- Carries one geared rotor of a toy quadcopter out from its body; 800,000 a year.
- Datum: rotor axis, x outward, z from the ground, mm.
- Motor: can 8.5 x 20, axis at x −12.8, z 66 to 86, shaft down; warms by 65 K. Two 1 mm leads run from its top to the body.
- Two bushes, 4 x 3 with 5 x 0.5 flanges, for a 2 mm shaft: flanges seat at z 66.6 and 85.
- Body: trough from x −40.3 inward, 12.3 wide inside its mouth, floor z 65.8, lid z 76.3. Screws of 1.4 at x −49, y ±5.2 clamp between z 70 and 71.2. A 1.95 hole at x −55 opens upward at z 70.
- Cover from below: meets at z 66; screws at x −27.4 (z 66) and 16.4 (z 61).
- Blade guard on top, at z 77.5: ring bore 7.05, keyed across; hooks 4.8 wide, 6.9 each side.
- Lift 0.53 N, torque 9.0 mN m, and crashes.

Gears run well only if motor and shaft keep their 12.8 mm spacing, so one moulding holds both. I choose a heat-resistant ABS, which shrinks little and evenly, with 0.9 mm walls. One core pin forms the motor's seat and two form the bearing tube, all along the draw.

The motor's seat is 8.41 mm, 0.09 tight, because 65 K of warming takes back 0.04. It grips on a 2.5 mm land and three long ribs. The lead channel beside it lets the wall spring like a hoop. Slots and vents in the turret let heat out. Even so, on a 25 °C day the can reaches 25 + 65 = 90 °C, and common ABS holds a standing load only to about 80 °C: the seat would creep and lose its grip. So the grade has a Vicat point of at least 110 °C, 20 K above the can. It flows less freely than common ABS, and is moulded hotter to fill the thin walls.

The bush seats are 3.96 mm. Above the deck the tube becomes a column that centres the guard, with a key across its foot against twisting.

Lift bends the root by only 0.53 × 40 = 21 N mm, so crashes govern. A 1.2 mm tenon takes the screws, while cheeks and a spine stand 0.04 mm proud so that floor and lid nip them. A 2 mm peg presses into the hole and holds the arm until the screws go in.

The model, in build123d:

```python
"""Arm."""

import math
from build123d import *

WALL = 0.8
ARM_WALL = 0.9  # heat-resistant ABS, Vicat point at least 110 C
NIP = 0.04  # by so much a face that screws preload is drawn into its seat
DRAFT = 1.0  # degrees, on walls
RIB_DRAFT = 0.6
RIB = 0.9
PILOT = 1.1
CLEAR = 1.6
BOSS = 3.0
SEAM = 76.3  # underside of the body's lid
DECK, ARM_SEAM, ARM_UNDER = 77.5, 66, 65
ARM_HALF, ARM_ROOT = 7.2, -40.3
STUB_SCREW = (-49, 5.2)
TENON_Z, TENON_T, TENON_END, CHEEK_L, CHEEK_Y = 70, 1.2, -51.5, 5.8, 5.2
HEEL_X, HEEL_D, HEEL_PEG, HEEL_PEG_H = -55, 3.5, 2, 2.6  # under the tenon's tongue
POD_R, POD_TAPER, POD_BLEND = 13.5, 19.5, 20
TURRET_R, TURRET_TOP, LEAD_X, LEAD_R = 5.15, 88.5, -18.2, 2.6
TURRET_SLOT, TURRET_SLOT_W, TURRET_RIB_R = 120, 1.1, 5.8  # degrees from the rotor's side
COLUMN_D, COLUMN_TOP = 7, 85
KEY_R, KEY_W, KEY_H, KEY_DRAFT = 4.6, 1, 2.9, 3  # on the column, inside the guard's ring
TUBE_D, TUBE_FOOT = 5.8, 66.6
EAR_X, EAR_D, EAR_STEP, EAR_FOOT = 16.4, 4.4, 69, 61
TAIL_SCREW = -27.4
MODULE = 0.4
PINION_TEETH = 10
GEAR_TEETH = 54
CENTRES = MODULE * (PINION_TEETH + GEAR_TEETH) / 2
MOTOR_D = 8.5
MOTOR_L = 20
MOTOR_Z = 66
MOTOR_SEAT, SEAT_FOOT, SEAT_LAND, SEAT_RIBS = MOTOR_D - 0.09, 70.5, 2.5, (-140, 0, 140)  # the ABS outgrows the can by 0.04 in 65 K
BUSH_D = 4
BUSH_L = 3
BUSH_T = 0.5
BUSH_SEAT = BUSH_D - 0.04  # what turns with the shaft also traps the bushes by their flanges
HOOK_Y = 6.9
HOOK_T = 1.0
HOOK_W = 4.8
HOOK_BARB = 0.6
line, arc = Edge.make_line, Edge.make_three_point_arc


def tan(degrees):
    return math.tan(math.radians(degrees))


def sin(degrees):
    return math.sin(math.radians(degrees))


def cos(degrees):
    return math.cos(math.radians(degrees))


def post(x, y, root, tip, d, draft=RIB_DRAFT):
    """An upright boss, or the pin that cores a hole: d across at its tip, wider toward its root."""
    plane, h = Plane((x, y, root), x_dir=(1, 0, 0), z_dir=(0, 0, tip - root)), abs(tip - root)
    return Solid.make_cone(d / 2 + h * tan(draft), d / 2, h, plane) if draft else Solid.make_cylinder(d / 2, h, plane)


def lead_in(z, way, d, size=0.3):
    """The chamfer at the mouth of a bore that runs from z toward way."""
    return Solid.make_cone(d / 2 + size, d / 2 - 0.05, size + 0.05, Plane((0, 0, z), x_dir=(1, 0, 0), z_dir=(0, 0, way)))


def pilot(x, y, mouth, floor, d=PILOT, draft=0):
    """A cored hole for a screw or peg, with its lead-in."""
    return post(x, y, mouth, floor, d, draft) + Pos(x, y) * lead_in(mouth, math.copysign(1, floor - mouth), d)


def slab(x0, x1, y0, y1, z0, z1):
    return Solid.make_box(abs(x1 - x0), abs(y1 - y0), abs(z1 - z0), Plane((min(x0, x1), min(y0, y1), min(z0, z1))))


def rib(x0, x1, y0, y1, root, tip, draft=RIB_DRAFT):
    """An upright rib or pocket: these sizes at its tip, wider toward its root."""
    (x0, x1), (y0, y1) = sorted((x0, x1)), sorted((y0, y1))
    ring = lambda g, z: Wire.make_polygon([(x0 - g, y0 - g, z), (x1 + g, y0 - g, z), (x1 + g, y1 + g, z), (x0 - g, y1 + g, z)])
    return Solid.make_loft([ring(abs(tip - root) * tan(draft), root), ring(0, tip)], ruled=True)


SIDES = (1, -1)


def arm_outline(inset, z, root=ARM_ROOT):
    """The bar, which blends into the round pod."""
    r, half, blend = POD_R - inset, ARM_HALF - inset, POD_BLEND + inset
    touch = Vector(-r * sin(POD_TAPER), r * cos(POD_TAPER), z)
    start = Vector((half - r / cos(POD_TAPER)) / tan(POD_TAPER) - blend * tan(POD_TAPER / 2), half, z)
    on_blend = lambda angle: start + Vector(blend * sin(angle), blend * (1 - cos(angle)))
    a, b, c, d, e = Vector(root, half, z), start, on_blend(POD_TAPER / 2), on_blend(POD_TAPER), touch
    other = lambda p: Vector(p.X, -p.Y, z)
    return Wire([line(a, b), arc(b, c, d), line(d, e), arc(e, (r, 0, z), other(e)), line(other(e), other(d)), arc(other(d), other(c), other(b)),
                 line(other(b), other(a)), line(other(a), a)])


def arm_body(wall):
    lean = (DECK - ARM_SEAM) * tan(DRAFT)
    return Solid.make_loft([arm_outline(wall, ARM_SEAM - wall, ARM_ROOT + wall), arm_outline(wall + lean, DECK - wall, ARM_ROOT + wall + lean)], ruled=True)


def round_turret(shape):
    """A shape that lies on +x from the motor's axis, at both slots of the turret."""
    return [Pos(-CENTRES) * Rot(Z=side * TURRET_SLOT) * shape for side in SIDES]


def turret():
    with BuildPart() as tower:
        for x, r, top in ((-CENTRES, TURRET_R, TURRET_TOP), (LEAD_X, LEAD_R, TURRET_TOP + 0.1)):
            with BuildPart() as drum:
                add(post(x, 0, DECK - 0.5, top, 2 * r, DRAFT))
                fillet(drum.edges().group_by(Axis.Z)[-1], 0.7)
        half = TURRET_SLOT_W / 2 + ARM_WALL + 0.1
        add(round_turret(rib(3, TURRET_RIB_R, -half, half, DECK - 0.5, TURRET_TOP - 0.2)))  # a rib on each side of the slots
    return tower.part


def motor_room():
    """The motor's seat, with its stop and the leads' channel. The wall runs on round the channel: like a sprung hoop, it presses a land and three long ribs on the can."""
    rear, roof, r = MOTOR_Z + MOTOR_L, TURRET_TOP - ARM_WALL, MOTOR_SEAT / 2 + 0.01
    section = lambda crest, half, z: Wire.make_polygon([(crest, 0, z), (r + 0.5, half, z), (r + 0.5, -half, z)])
    crush = Solid.make_loft([section(r + 0.35, 0.4, SEAT_FOOT), section(r, 0.5, SEAT_FOOT + 1.2), section(r, 2, rear)], ruled=True)
    with BuildPart() as room:
        add(post(0, 0, SEAT_FOOT, rear - SEAT_LAND, MOTOR_D + 0.06, DRAFT))
        add([Rot(Z=angle) * crush for angle in SEAT_RIBS], mode=Mode.SUBTRACT)
        add(post(0, 0, rear - SEAT_LAND, rear, MOTOR_SEAT, 0))
        add(Rot(Z=180) * post(0, 0, rear, roof, MOTOR_D - 1.5, 2))
        channel = LEAD_X + CENTRES
        add([post(channel, 0, SEAT_FOOT, roof + 0.1, 2 * (LEAD_R - ARM_WALL) - 0.2, DRAFT), rib(channel, -3, -1.1, 1.1, SEAT_FOOT, roof, DRAFT)])
    return Pos(-CENTRES) * room.part


def turret_slots():
    return round_turret(rib(MOTOR_D / 2 - 0.4, 8, -TURRET_SLOT_W / 2, TURRET_SLOT_W / 2, TURRET_TOP + 1, DECK + 1.2))


def key(play=0):
    """Across the column's foot, it takes the twist of a knock on the guard."""
    return rib(-KEY_R - 2 * play, KEY_R + 2 * play, -KEY_W / 2 - play, KEY_W / 2 + play, DECK - 0.3, DECK + KEY_H + 4 * play, KEY_DRAFT)


def hook_slot(side):
    return slab(-HOOK_W / 2 - 0.15, HOOK_W / 2 + 0.15, side * (HOOK_Y - 0.1), side * (HOOK_Y + HOOK_T + HOOK_BARB + 0.1), DECK - 2, DECK + 1)


def tenon():
    """A plate that the body's screws clamp. The trough's floor and lid nip its two cheeks at the mouth; the lid presses its tongue down round the peg's hole. The peg holds the arm till then."""
    root, middle, floor, lid, top = ARM_ROOT + 0.6, TENON_Z + TENON_T / 2, ARM_UNDER + WALL - NIP, SEAM + NIP, TENON_Z + TENON_T
    end, neck = HEEL_X - HEEL_D / 2, HEEL_D / 2
    with BuildPart() as part:
        with BuildSketch(Plane.XY.offset(TENON_Z)):
            half = [(root, 6.14), (TENON_END, 7.3), (TENON_END, 3.5), (HEEL_X + 1, neck), (end, neck)]
            Polygon(*half, *[(x, -y) for x, y in half[::-1]], align=None)
        extrude(amount=TENON_T, dir=(0, 0, 1))
        add(rib(end + 0.2, root, -ARM_WALL / 2, ARM_WALL / 2, middle, lid))
        add([rib(ARM_ROOT - CHEEK_L, root, side * CHEEK_Y, side * (CHEEK_Y + ARM_WALL), middle, tip) for side in SIDES for tip in (floor, lid)])
        tip = TENON_Z - HEEL_PEG_H
        add([post(HEEL_X, 0, TENON_Z, tip + 0.3, HEEL_PEG, 0), post(HEEL_X, 0, tip + 0.3, tip, HEEL_PEG - 0.5, 39)])
        add(slab(ARM_ROOT - 0.05, 0, -9, 9, 60, ARM_SEAM), mode=Mode.SUBTRACT)
        add([post(STUB_SCREW[0], side * STUB_SCREW[1], TENON_Z, top, CLEAR, 0) for side in SIDES], mode=Mode.SUBTRACT)
    return part.part


roof = DECK - ARM_WALL / 2
with BuildPart() as arm:
    add(arm_body(0))
    fillet(arm.edges().group_by(Axis.Z)[-1].filter_by(lambda e: e.center().X > ARM_ROOT + 1), 0.9)
    add(arm_body(ARM_WALL), mode=Mode.SUBTRACT)
    add([turret(), post(0, 0, roof, COLUMN_TOP, COLUMN_D - 0.15), key()])
    # the ear for the cover's outer screw
    add([post(EAR_X, 0, EAR_STEP, DECK - 0.3, EAR_D),
         post(EAR_X, 0, EAR_STEP, EAR_FOOT, BOSS),
         rib(POD_R - 0.6, EAR_X - 1, -0.7, 0.7, EAR_STEP, DECK - 1.2)])
    # motor seat, bearing tube, the rib between them and the cover's boss
    add([post(-CENTRES, 0, roof, SEAT_FOOT, 2 * TURRET_R + 0.5),
         post(LEAD_X, 0, roof, SEAT_FOOT, 2 * LEAD_R + 0.4),
         post(0, 0, roof, TUBE_FOOT, TUBE_D),
         post(TAIL_SCREW, 0, roof, ARM_SEAM, BOSS)])
    add(rib(-CENTRES + 4.6, -2.4, -RIB / 2, RIB / 2, roof, SEAT_FOOT + 0.5))
    add(tenon())
    with BuildPart(mode=Mode.SUBTRACT):
        add(motor_room())
        add(turret_slots())
        add([post(x, 0, TURRET_TOP - 2, TURRET_TOP + 1, d, 0) for x, d in ((-CENTRES + 2, 1.8), (LEAD_X + 1, 2.8))])  # turret vents
        add([post(0, 0, z, DECK - 1, BUSH_D - 0.6) for z in (TUBE_FOOT, COLUMN_TOP)])
        add([pilot(0, 0, z, z + way * (BUSH_L - BUSH_T + 0.3), BUSH_SEAT) for z, way in ((TUBE_FOOT, 1), (COLUMN_TOP, -1))])
        add([hook_slot(side) for side in SIDES])
        add(post(EAR_X, 0, DECK, EAR_STEP + 1.2, EAR_D - 1.9))
        add([pilot(x, 0, z, z + 4.8, PILOT - 0.05, RIB_DRAFT) for x, z in ((EAR_X, EAR_FOOT), (TAIL_SCREW, ARM_SEAM))])
        add(rib(ARM_ROOT - 1, ARM_ROOT + 2, -4.5, 4.5, ARM_SEAM - 1, TENON_Z))  # way for the leads

result = arm.part
```
